Design the piece that joins the two axes of a cross stage and sets them square. Its centre is the origin, with x across the long axis.

Below is the long axis's carriage, 120 mm in x by 135 in y, with M5 threads at x ±53, y ±61.5 and two upright 5 mm m6 pins, 5.01 mm thick, at x ±54, y 0. Above is the base of the short axis, 88 mm wide and lying along x. It has M6 threads 11 mm deep at x ±85, y ±32.5, and 5.03 mm holes for the same kind of pin at (65, 32.5) and (-65, -32.5).

The short axis is fitted to this piece on the bench. The two are then lowered together and fixed from above. A 15 kg payload works up to 108 mm from the middle. The axes should be square within 0.05 mm over 100 mm. A cable chain bracket, on two M4 25 mm apart, hangs on the side of the short axis's motor, at negative x. Output is 300 a year.

The two hole patterns make a cross. One limb covers the carriage, 120 x 135 mm. The other reaches 202 mm along the short axis and is 101 mm wide. The carriage screws then lie clear of the 88 mm base and can be reached from above, while the M6 go in from below on the bench. All heads are sunk.

I mill it from 6061-T6 plate to 12 mm, on both faces. Even if one arm took the whole 16 N m of the payload, the stress would be 16,000 / (101 x 12² / 6) = 7 MPa.

Squareness rests on four dowel holes, reamed in one set-up. Two slip over the carriage's pins, and two hold pins for the short axis. With 0.02 mm of play over 108 and 145 mm, the pins allow about 0.03 mm over 100. The bracket's M4 threads are under the arm at x -85.

CAD program (build123d, mm):

```python
"""Adapter. The origin is the middle of its underside, with z up."""

import math
from build123d import *

UP = (0, 0, 1)
DOWN = (0, 0, -1)
RIGHT = (1, 0, 0)
LEFT = (-1, 0, 0)
SIDES = (1, -1)
HANGING = (Align.CENTER, Align.CENTER, Align.MAX)
PITCH = {3: 0.5, 4: 0.7, 5: 0.8, 6: 1}
CLEARANCE = {3: 3.4, 4: 4.5, 5: 5.5, 6: 6.6}
COUNTERBORE = {3: 6, 4: 8, 5: 10, 6: 11}
DRILL_POINT = 140
LEAD_IN = 0.5
REAM_STOCK, REAM_RUN_OUT = 0.2, 0.6
DOWEL_D = 5
DOWEL_HOLE = 9
DOWEL_PRESS = 4.98
DOWEL_SLIP = 5.03
FLOAT = 0.2
MOTOR_PLATE_T = 12
BUMPER_SINK = 5
ADAPTER_T, ARM_L, ARM_W, ARM_R, ADAPTER_CORNER = 12, 202, 101, 7, 1
ADAPTER_SCREW, ADAPTER_SCREW_X, ADAPTER_SCREW_END, ADAPTER_SINK = (5, 14), 53, 6, 5.5
ADAPTER_DOWEL_X = 54
CROSS_SCREW, CROSS_SCREW_ALONG, CROSS_DOWEL_ALONG, CROSS_ACROSS, CROSS_SINK = (6, 16), 85, 65, 32.5, 6.5
CHAIN_SPAN, CHAIN_THREAD, CHAIN_DEPTH = 25, 4, 8  # under the arm on the side of the short axis's motor, for the bracket of a cable chain


class Long:
    """Sizes of the long axis, named X, which lies along y here. Only width and carriage_l shape this part."""

    name = "X"
    length, width, wall_top, axis_z, cover_top = 940, 120, 54, 36, 72
    wall, wall_bevel, slot_z, flute_z = 3, 3, 8, 37
    groove_z, groove_depth = (19.5, 21.5), 1
    floor, trough, ledge_top = 10, 26, 22.5
    voids = [(29, 33, 3.5, 13), (45, 52, 3.5, 13)]  # x0, x1, z0, z1
    cover_half, cover_flat, eave_z, knee_r = 49.5, 35.5, 65.5, 10
    cover_y, cover_l = 0, length
    rib_xs, rib_w, rib_z, rib_play = (16, 26), 3, 63, 1
    rib_cut_half, rib_cut_r = 34.5, 7.5
    end_plate_t, neck_r, plate_bevel = 12, 3.5, 1.5
    ports = [(39, 8), (54, 18.5)]
    plate_screw, end_screw, plate_dowel = (4, 16), (4, 14), (20, 5)
    plate_sink = end_sink = 4.5
    cover_screws_y = (MOTOR_PLATE_T / 2, length - end_plate_t / 2)

    rail_x, seat_z, rail_y, rail_l, rail_pitch, rail_holes = 38, 19, 107, 800, 60, 14
    rail_w, rail_h, rail_waist, rail_screw, rail_bore, rail_sink = 15, 12.5, 11, (4, 16), 7.5, 5.3
    shoulder_side = 1
    block_w, block_h, block_gap, block_l, block_steel, seal_t = 34, 24, 4.5, 57, 40, 2
    block_square, block_depth, block_screw, block_screw_in, block_end = 26, 6, (4, 12), 5, 29
    oil_d, oil_z, oil_depth, nipple_l, nipple_af = 4, 18.5, 8, 6, 6

    carriage_y, carriage_l, carriage_top, cover_gap = 357, 135, 78, 1.2
    window_half, window_eave = 51, 66.2
    keel_half, keel_z, shoulder_h, deck_z = 20, 17, 3.5, 61
    flag_z, flag_sides = 60, (RIGHT, LEFT)

    support_y, foot_top, pillar_half, pillar_top = 908, 26, 33, 62
    support_l, support_screw_y = length - end_plate_t - support_y, 5
    pocket_z, pocket_half, foot_screw, foot_screw_x = 16, 45, (4, 50), 38
    foot_half = pocket_half - FLOAT
    housing_half, housing_top = 44, pillar_top
    foot_screw_finish = "black steel"
    far_screw, far_screw_x = (5, 20), foot_screw_x
    post, far_bumper, far_bumper_y = (31, 54), (22, 51), BUMPER_SINK


Long.place = Location()


def drill_depth(d, thread):
    return thread + 2 * PITCH[d]


def point_length(d):
    return d / 2 / math.tan(math.radians(DRILL_POINT / 2))


def rows(x, ys, z):
    """Holes in two rows along y, at x and -x."""
    return [(side * x, y, z) for side in SIDES for y in ys]


def spaced(middle, pitch, count):
    return [middle + (k - (count - 1) / 2) * pitch for k in range(count)]


def adapter_holes(middle, z):
    return rows(ADAPTER_SCREW_X, spaced(middle, Long.carriage_l - 2 * ADAPTER_SCREW_END, 2), z)


def cross_holes(z):
    """The screws of the short module, in the adapter's frame."""
    return rows(CROSS_SCREW_ALONG, [-CROSS_ACROSS, CROSS_ACROSS], z)


def cross_dowels(z):
    return [(side * CROSS_DOWEL_ALONG, side * CROSS_ACROSS, z) for side in SIDES]


def chain_holes():
    return [(-CROSS_SCREW_ALONG, y, 0) for y in spaced(0, CHAIN_SPAN, 2)]


def facing(points, way):
    return [Plane(origin=point, z_dir=way).location for point in points]


def plain_holes(points, way, d, depth, lead_in=0.0, drill_point=False):
    with Locations(*facing(points, way)):
        Cylinder(d / 2, depth, align=HANGING, mode=Mode.SUBTRACT)
        if lead_in:
            Cone(d / 2, d / 2 + lead_in, lead_in, align=HANGING, mode=Mode.SUBTRACT)
        if drill_point:
            with Locations((0, 0, -depth)):
                Cone(0, d / 2, point_length(d), align=HANGING, mode=Mode.SUBTRACT)


def tapped_holes(points, way, d, depth, lead_in=0.0):
    plain_holes(points, way, d - PITCH[d], drill_depth(d, depth), drill_point=True)
    plain_holes(points, way, d, depth, lead_in)


def counterbored_holes(points, way, d, sink, depth):
    plain_holes(points, way, CLEARANCE[d], depth)
    if sink:
        plain_holes(points, way, COUNTERBORE[d], sink)


def dowel_holes(points, way, d):
    plain_holes(points, way, DOWEL_D - REAM_STOCK, DOWEL_HOLE + REAM_RUN_OUT, drill_point=True)
    plain_holes(points, way, d, DOWEL_HOLE, LEAD_IN)


def symmetric(half, radius=0.0):
    """An outline from the corners of its right half, from the bottom up. A third number is that corner's own radius."""
    corners = [(*corner, radius)[:3] for corner in half]
    corners += [(-x, z, r) for x, z, r in reversed(corners)]
    with BuildSketch() as outline:
        Polygon(*[corner[:2] for corner in corners], align=None)
        for r in sorted({corner[2] for corner in corners} - {0}):
            spots = [Vector(x, z) for x, z, own in corners if own == r]
            fillet([v for v in outline.vertices() if any((Vector(v) - spot).length < 1e-4 for spot in spots)], r)
    return outline.sketch


def adapter_outline():
    x, y, arm_x, arm_y = Long.width / 2, Long.carriage_l / 2, ARM_L / 2, ARM_W / 2
    return symmetric([(x, -y), (x, -arm_y, ARM_R), (arm_x, -arm_y), (arm_x, arm_y), (x, arm_y, ARM_R), (x, y)], ADAPTER_CORNER)


with BuildPart() as adapter:
    extrude(adapter_outline(), ADAPTER_T, dir=UP)
    counterbored_holes(adapter_holes(0, ADAPTER_T), UP, ADAPTER_SCREW[0], ADAPTER_SINK, ADAPTER_T)
    counterbored_holes(cross_holes(0), DOWN, CROSS_SCREW[0], CROSS_SINK, ADAPTER_T)
    plain_holes(rows(ADAPTER_DOWEL_X, [0], 0), DOWN, DOWEL_SLIP, ADAPTER_T, LEAD_IN)
    dowel_holes(cross_dowels(ADAPTER_T), UP, DOWEL_PRESS)
    tapped_holes(chain_holes(), DOWN, CHAIN_THREAD, CHAIN_DEPTH)

result = adapter.part
```
